- Stationary ring that carries a rubber lip and closes one side of a greased ball bearing.
- Measure outward from the shoulder it seats on, in the bearing's outer ring. The shoulder is 39.2 mm inside and 41.6 mm outside, with a 0.5 mm corner radius.
- The recess wall is 41.6 mm in diameter, with a 42.1 mm groove from 0.9 to 1.7 mm out.
- A disc on the shaft turns 2.0 mm out and must not touch.
- The lip is moulded round the carrier's inner edge and runs on a 29.6 mm ring. It needs free rubber to flex, and metal to bond to out to 36 mm.
- Regreasing pushes outward with about 2 bar; the carrier must stay put.
- Splash and dust get past the disc. 200,000 a year.

Two bar on the area between 41.6 and 29.6 mm gives π × (20.8² − 14.8²) × 0.2 = 134 N outward. A press fit alone is a poor guard against that, so the edge is also rolled into the groove once the carrier sits on its shoulder.

It is a shallow cup of 0.4 mm DC01, blanked, drawn, pierced and zinc plated against splash. The rim is 41.66 mm, a light press in the recess, and flares to 42.1 mm at the rolled edge. The cup is 1.7 mm high, which brings its edge against the groove's far side and leaves 0.3 mm to the turning disc.

The outer corner has a 0.8 mm radius. It clears the 0.5 mm corner of the recess, so the flat face lands on the shoulder.

The hole is 32.8 mm: 1.6 mm of rubber is left free to reach the ring, and there is 1.6 mm of metal to bond to.

The part in CadQuery (millimetres):

```python
"""Seal carrier. A shallow cup whose edge is rolled out into the outer ring's groove; z = 0 is the face that seats on the shoulder."""

import cadquery as cq

SEAL_SEAT_D = 41.6
LOCK_D, LOCK_W = 42.1, 0.8  # groove that the seal's rim is rolled into
SHEET_T, SHEET_BEND = 0.4, 0.4  # thickness and inside bend radius
CARRIER_GRIP = 0.06
CARRIER_BORE, CARRIER_H = 32.8, 1.7

rolled = True

rim, knee = (SEAL_SEAT_D + CARRIER_GRIP) / 2, CARRIER_H - LOCK_W
edge = LOCK_D / 2 if rolled else rim
outer_bend = SHEET_BEND + SHEET_T

carrier = (
    cq.Workplane("XZ")
    .moveTo(CARRIER_BORE / 2, 0)
    .lineTo(rim - outer_bend, 0)
    .tangentArcPoint((rim, outer_bend), relative=False)
    .lineTo(rim, knee)
    .lineTo(edge, CARRIER_H)
    .lineTo(edge - SHEET_T, CARRIER_H)
    .lineTo(rim - SHEET_T, knee)
    .lineTo(rim - SHEET_T, outer_bend)
    .tangentArcPoint((rim - outer_bend, SHEET_T), relative=False)
    .lineTo(CARRIER_BORE / 2, SHEET_T)
    .close()
    .revolve(360, (0, 0, 0), (0, 1, 0))
)

result = carrier
```
